When the spring of our switch throws its crank, a rubber buffer stops it and a latch catches it. One post carries both, between two steel side plates. Please design it.

Measure from the rear plate's inner face. The front plate's inner face is at 80 mm. Both plates are 5 mm thick with a 12 mm hole for the post, which also has to hold them together. There is 17 mm of room outside the front plate.

The buffer is a polyurethane tube, 54 mm outside, 20 mm inside and 64 mm long, that stands against the rear plate. The latch is 5.6 mm thick with a 16 mm bore and swings 11°, between 69.2 and 74.8 mm; a loose spacer fills the rest.

The crank hits the buffer about 15 mm from the rear plate. It gives up 13 J in 4.5 mm, so 13 / 0.0045 = 2.9 kN on average. The latch holds back 53 N m at a radius of 140 mm, so it pulls with 53 / 0.14 = 380 N. Life is 1,000 close-open cycles at -40 to 50 °C, and we use 1,600 posts a year.

Everything on the post is round and in line, so it is turned from one bar of C45 and zinc-plated.

The buffer's seat is 20.4 mm in diameter. It stretches the 20 mm rubber bore, which then grips by itself. Next comes a 28 mm collar from 64 to 68.8 mm, which keeps the buffer in place and backs the latch with 0.4 mm of float. The latch swings on a 15.94 mm journal.

At each end an 11.94 mm spigot fits the plate's hole and takes the blows, so the M10 threads beyond only clamp. The spigots are 4.5 mm long, shorter than the plate, so that the nuts pull the plates against the post's shoulders. The threads end 13 mm outside the plates, within the 17 mm.

The rubber's force climbs from nothing as it is pressed, so the blow peaks at about twice its average, 5.8 kN. Taken as simply supported, the post then bends with 5,800 x 15 x 65 / 80 = 71 N m. In the 20.4 mm section that makes 85 MPa, which is still low for C45.

The model, in CadQuery:

```python
"""Latch post."""

import cadquery as cq

RUN = 0.06
SIDE_T = 5
FRONT_SIDE_Y = 51
REAR_SIDE_Y = 131
POST_D = 16
BUFFER_SEAT_D = 20.4
BUFFER_L = 64
PILLAR_SPIGOT_D, PILLAR_SPIGOT_L = 12, SIDE_T - 0.5
LATCH_Y = 61.8
LATCH_FLOAT = 0.4
PILLAR_L, PILLAR_STUD_L, POST_BODY_D, POST_SHOULDER = REAR_SIDE_Y - FRONT_SIDE_Y, SIDE_T + 13, 28, REAR_SIDE_Y - LATCH_Y - LATCH_FLOAT


def profile(corners):
    """The half section (radius, z) of a round piece."""
    return cq.Workplane("XZ").polyline(corners).close()


def threaded(d, pitch, shoulder, tip):
    """The flank of an outside thread, from its shoulder: a relief of two pitches, the thread, and its chamfer."""
    way, core = (1 if tip > shoulder else -1) * pitch, d / 2 - 0.8 * pitch
    return [(core, shoulder), (core, shoulder + 2 * way), (d / 2, shoulder + 2 * way), (d / 2, tip - 0.8 * way), (core, tip)]


def pillar(body):
    """A pillar between the side plates; each end has a spigot that takes the blows, and an M10 stud."""
    r, rear, front = (PILLAR_SPIGOT_D - RUN) / 2, -PILLAR_SPIGOT_L, PILLAR_L + PILLAR_SPIGOT_L
    return profile([(0, -PILLAR_STUD_L), *threaded(10, 1.5, rear, -PILLAR_STUD_L)[::-1], (r - 0.5, rear), (r, rear + 0.5), (r, 0), *body,
                    (r, PILLAR_L), (r, front - 0.5), (r - 0.5, front), *threaded(10, 1.5, front, PILLAR_L + PILLAR_STUD_L),
                    (0, PILLAR_L + PILLAR_STUD_L)]).revolve(360, (0, 0, 0), (0, 1, 0))


journal = (POST_D - RUN) / 2

result = pillar([(BUFFER_SEAT_D / 2, 0), (BUFFER_SEAT_D / 2, BUFFER_L), (POST_BODY_D / 2, BUFFER_L), (POST_BODY_D / 2, POST_SHOULDER), (journal, POST_SHOULDER), (journal, PILLAR_L)])
```
